Between a delivery robot's equipment deck and the deck that carries its load compartment stand four posts. Design the post.
- Facing surfaces 308 mm apart; lower deck 4 mm thick, upper deck 3 mm.
- Post centres, from the robot's axis: (±110, 45) and (±110, −125). Each deck has a 5.5 mm hole there, for an M5 × 16 screw from outside.
- A computer case reaches out to x ±85 beside them.
- Everything above, with its load, weighs 24 kg: 240 N down and up to 130 N sideways in hard braking, on all four together.
- Keep it light, since it sits above the wheels.
- 12,000 a year, dry indoor use.

A 20 × 20 mm T-slot profile in 6063-T6 is a stock extrusion with a 4.2 mm core hole down its middle, right for an M5 thread. So the post is a sawn length of 308 mm with 15 mm of thread in each end, and nothing else. The screws reach 12 and 13 mm in.

Sideways load decides the section. Each post takes 130 / 4 = 32.5 N. With both ends held by the decks, the moment is 32.5 × 154 = 5,000 N mm. The slotted section has a modulus of about 760 mm³, which gives 7 MPa. The 60 N of weight on each post hardly counts.

At 20 mm wide, the post stays 15 mm clear of the computer case. The slots leave less than half the metal of a solid square bar, which keeps weight off the upper body.

The model, in CadQuery:

```python
"""Lower post."""

import cadquery as cq

THREAD_DEPTH = 15
POST_CORE = 4.2
LOWER_POST_L = 308


def post_section():
    """A 20 x 20 T-slot profile's outline."""
    quarter = [(10, -10), (10, -3), (8.2, -3), (8.2, -5.5), (6.6, -5.5), (3.9, -2.8), (3.9, 2.8), (6.6, 5.5), (8.2, 5.5), (8.2, 3), (10, 3)]
    return [(x * c - y * s, x * s + y * c) for c, s in ((1, 0), (0, 1), (-1, 0), (0, -1)) for x, y in quarter]


length = LOWER_POST_L

result = (
    cq.Workplane("XY")
    .polyline(post_section())
    .close()
    .moveTo(0, 0)
    .circle(POST_CORE / 2)
    .extrude(length)
    .faces("<Z")
    .workplane(origin=(0, 0, 0))
    .hole(5, THREAD_DEPTH)
    .faces(">Z")
    .workplane(origin=(0, 0, length))
    .hole(5, THREAD_DEPTH)
)
```
